Weight plates hang on six horns per machine, so 1800 of these mounts are needed a year. Two horns are solid 50 mm bar and four are 48.3 × 4 mm tube, each welded upright on the mount's middle and chrome-plated with it. The mount sits on a box tube, on a face 50 mm wide for the solid horns and 75 mm for the others. M10 bolts come through the tube from behind, 105 mm apart along it, and end 13 mm beyond its face. A rubber ring of 75 mm diameter, at least 8 mm thick, surrounds the horn's root and keeps the plates off. The worst load is 1334 N, 200 mm out on a solid horn, whose bolt line swings from 44° below level to 18° above.

The load's moment is 1334 N × 200 mm = 267 N m. It is hardest on the plate when the bolt line passes level: each side between horn and bolt is then twisted by half of it. In a 60 × 10 mm section that is about 74 MPa of shear. At 6 mm it would be near 200 MPa, the shear yield of S355, so the plate is 10 mm S355.

The same thickness gives one diameter of M10 thread, so no nuts are needed on the plate side. The bolts stand 3 mm proud, below the 8 mm rubber ring's face, and their holes lie outside the ring.

The outline is 140 × 60 mm, laser-cut, with the bolt holes drilled and tapped afterwards. A 12 mm hole in the middle drains the plating bath from the tubular horns. The solid ones don't need it, but one pattern serves all six.

CAD program (CadQuery, mm):

```python
"""Horn flange."""

import cadquery as cq

TUBE_R = 5
HORN_FLANGE_L, HORN_FLANGE_W, HORN_FLANGE_T, HORN_PITCH = 140, 60, 10, 105
HORN_VENT = 12  # drains the plating bath

result = (
    cq.Workplane("XY")
    .box(HORN_FLANGE_L, HORN_FLANGE_W, HORN_FLANGE_T, centered=(True, True, False))
    .edges("|Z")
    .fillet(TUBE_R)
    .faces(">Z")
    .workplane(origin=(0, 0, HORN_FLANGE_T))
    .pushPoints([(-HORN_PITCH / 2, 0), (HORN_PITCH / 2, 0)])
    .hole(10)
    .faces(">Z")
    .workplane(origin=(0, 0, HORN_FLANGE_T))
    .hole(HORN_VENT)
)
```
